Ultrasonic distance modules look out through the 3 mm plastic skin of a household robot. Design the piece that holds one module behind the skin.

- Module: board 20 x 45 x 1.6 mm. Two cans, 16 mm across and 12 mm high, stand 26 mm apart on its long centre line. Measured from the board's centre and seen from the cans' side, 2.4 mm holes lie at (8, 20.5) and (-8, -20.5).
- A crystal up to 4 mm high and 5 mm wide lies across the board between the cans.
- The skin has two 16.5 mm holes, 26 mm apart. The cans should reach into them but not stand out.
- Inside, the skin is flat or hollow, with a radius of about 525 mm across the module's short side.
- Nothing but the two holes may show outside.
- The module must be replaceable from inside. It weighs 9 g.
- 600 a year, indoors.

Since no screw may show, the holder is bonded to the skin and the module is screwed to the holder. It is a 26 x 48 mm block of sintered nylon, 10 mm thick. With a 0.2 mm bond line, the 12 mm cans enter the skin by 1.8 mm and stay 1.2 mm behind its outer face. The cans also locate the block while the glue sets.

Across 26 mm the hollow skin departs from flat by 13² / (2 x 525) = 0.16 mm, which the glue fills, so one flat block suits every place.

The can holes are 16.5 mm, chamfered 0.5 mm on the board's side. A channel 6 mm wide and 4.5 mm deep clears the crystal and leaves 1.75 mm of wall to each can. Two 1.7 mm holes, 7 mm deep, take 2.2 mm tapping screws, which is enough for 9 g.

The model, in FreeCAD:

```python
"""Ranger holder."""

import FreeCAD as App
import Part
from FreeCAD import Vector

CAN_PITCH = 26
CAN_D = 16
CAN_HOLE = 16.5
RANGER_SCREWS = [(8, 20.5), (-8, -20.5)]
HOLDER_SIZE = (26, 48)
HOLDER_H = 10


def rod(d, z0, z1, at=(0, 0)):
    """A round boss or hole between two heights."""
    return Part.makeCylinder(d / 2, z1 - z0, Vector(at[0], at[1], z0))


def panel(w, h, z0, z1, r=0):
    box = Part.makeBox(w, h, z1 - z0, Vector(-w / 2, -h / 2, z0))
    if r:
        box = box.makeFillet(r, [e for e in box.Edges if e.BoundBox.ZLength > (z1 - z0) / 2])
    return box


holder = panel(*HOLDER_SIZE, 0, HOLDER_H, 3)
for y in (-CAN_PITCH / 2, CAN_PITCH / 2):
    holder = holder.cut(rod(CAN_HOLE, 0, HOLDER_H, (0, y)))
rims = [
    e for e in holder.Edges
    if isinstance(e.Curve, Part.Circle) and e.Curve.Radius > CAN_D / 2 and e.BoundBox.ZMax < 0.01
]
holder = holder.makeChamfer(0.5, rims)
holder = holder.cut(panel(HOLDER_SIZE[0], 6, 0, 4.5))  # room for the crystal
for at in RANGER_SCREWS:
    holder = holder.cut(rod(1.7, 0, 7, at))

result = holder
Part.show(result)
```
